When a robot's base axis overruns, a dog on the turning side strikes this block, which slides along a curved track and squeezes a rubber buffer. Datum: the axis, at the track's floor; mm.

- Track: radii 38 to 57, 15 deep, opening into a wider recess.
- Buffers: one on each side, 17 wide and 12 high at mean radius 47.5. Their free ends lie 35° from the track's middle.
- Dog: a lug of radii 50 to 58, 8.5° wide, from z 16 to 26. At zero it stands opposite the block; contact must come at 171.5° either way.
- Stroke: 25° each way.
- Retaining screw, fixed at radius 44 in the middle of the track: shoulder 6 × 10, head 10 × 4.5. It keeps the block down and must never take the blow.
- Blow: 50 J, peaking at 6.4 kN on the buffer.
- 200 a year; it may be replaced after a hard hit.

The lug decides the material. 6.4 kN at radius 47.5 is 304 N m, so the dog pushes with 5.7 kN at radius 53.4. That acts about 5.5 mm above the lug's root, on a section 6.8 × 7.9 mm: 5,700×5.5/(6.8×7.9²/6) = 440 MPa. Mild steel would yield. Quenched and tempered 42CrMo4 holds, and the block is milled from bar.

The body fills the 70° between the buffers and runs with 0.2 mm of play at each side of the track. The lug is 8.5° wide, which with the dog's 8.5° gives contact at 171.5°. It is 10 mm high and ends 1 mm below the dog's root.

A curved slot lets the screw's shoulder pass over the full 25° each way, with a wider recess above it for the head. Both run past the stroke, so the screw never stops the block. The head's recess is 5.2 mm deep and sinks the 4.5 mm head, leaving 0.2 mm under it so that the block can slide.

The screw does hold the block down in a blow. The dog pushes at z 20.5 and the buffer's middle lies at z 6, so the block tips with 5.7×14.5 = 83 N m. It bears on its leading end, about 45 mm from the screw at full stroke, and pulls on the head with about 1.8 kN, which the M5 thread carries with ease.

Sideways the slot must be looser than the track. The buffer meets the block 35° round the track and presses it outward with 6.4×sin 35° = 3.7 kN. With 0.2 mm of play at each side of the shoulder, no more than the block has in the track, a screw slightly out of place would take part of that thrust. So the slot is 7 mm wide, from radius 40.5 to 47.5. That leaves the shoulder 0.5 mm at each side, and the track's wall takes it all as long as the screw stands within 0.3 mm of its place.

The model, in FreeCAD:

```python
"""J1 stop block."""

import math
import FreeCAD as App
import Part
from FreeCAD import Vector


def toward(at, angle, along, across=0):
    c, s = math.cos(math.radians(angle)), math.sin(math.radians(angle))
    return at[0] + along * c - across * s, at[1] + along * s + across * c


def band(inner, outer, half, r, middle=0):
    """The ring of a curved band about the origin, half degrees to each side of middle, with round corners."""
    low, high = inner + r + 0.01, outer - r + 0.01
    a, b, c, d = ((*toward((0, 0), middle + side * (half - math.degrees(math.asin(r / reach))), reach), r) for side, reach in ((-1, low), (-1, high), (1, high), (1, low)))
    return [a, b, (0, 0, outer), c, d, (0, 0, -inner)]


STOP_TRACK, STOP_TRACK_DEPTH, STOP_PLAY, STOP_STROKE = (38, 57), 15, 0.2, 25  # its radii and depth; beside the block; degrees each way
STOP_HALF = 35
STOP_LUG_R, STOP_LUG_HALF, STOP_LUG_HIGH = 50, 4.25, 10  # the lugs of block and dog: inner radius, degrees to each side, height
STOP_SCREW_R, SHOULDER_SCREW, SHOULDER_HEAD = 44, (6, 10, 5, 9.5), (10, 4.5)  # it keeps the block down: shoulder and thread, each across and long


def tangents(ring):
    """For each circle of a ring: the points where the outline meets it, lies midway on it, and leaves it."""
    normals = []
    for (ax, az, ar), (bx, bz, br) in zip(ring, ring[1:] + ring[:1]):
        normals.append(math.atan2(bz - az, bx - ax) - math.acos((ar - br) / math.hypot(bx - ax, bz - az)))
    arcs = []
    for (x, z, r), come, go in zip(ring, normals[-1:] + normals, normals):
        turn = (go - come) % math.tau if r > 0 else -((come - go) % math.tau)
        arcs.append([(x + r * math.cos(come + turn * t), z + r * math.sin(come + turn * t)) for t in (0, 0.5, 1)])
    return arcs


def outline(ring, z):
    """The wire of a ring, level at z."""
    arcs = [[Vector(u, v, z) for u, v in arc] for arc in tangents(ring)]
    edges = []
    for arc, after in zip(arcs, arcs[1:] + arcs[:1]):
        edges += [Part.Arc(*arc).toShape(), Part.LineSegment(arc[2], after[0]).toShape()]
    return Part.Wire(edges)


def slab(ring, z0, z1):
    return Part.Face(outline(ring, z0)).extrude(Vector(0, 0, z1 - z0))


BLOCK_R = STOP_TRACK[1] - STOP_PLAY
BLOCK_BODY, BLOCK_LUG = band(STOP_TRACK[0] + STOP_PLAY, BLOCK_R, STOP_HALF, 1.5), band(STOP_LUG_R, BLOCK_R, STOP_LUG_HALF, 1)
BLOCK_UNDER_HEAD = SHOULDER_SCREW[1] - STOP_PLAY


def screw_way(d, inner):
    """The room that a round part of the block's screw needs over the whole stroke."""
    r = d / 2 + STOP_PLAY
    return band(inner - STOP_PLAY, STOP_SCREW_R + r, STOP_STROKE + math.degrees(r / STOP_SCREW_R), min(r - 0.1, 3.3))


BLOCK_CUTS = [slab(screw_way(SHOULDER_HEAD[0] + 0.6, STOP_TRACK[0] - 3.5), BLOCK_UNDER_HEAD, STOP_TRACK_DEPTH + 1),
              slab(screw_way(SHOULDER_SCREW[0] + 0.6, STOP_SCREW_R - SHOULDER_SCREW[0] / 2 - 0.3), -1, BLOCK_UNDER_HEAD + 0.5)]  # looser than the track, whose wall takes the side thrust

top = STOP_TRACK_DEPTH
body = slab(BLOCK_BODY, 0, top)
lug = slab(BLOCK_LUG, top, top + STOP_LUG_HIGH)

part = body.fuse(lug).removeSplitter()
for cut in BLOCK_CUTS:
    part = part.cut(cut)

result = part.removeSplitter()
Part.show(result)
```
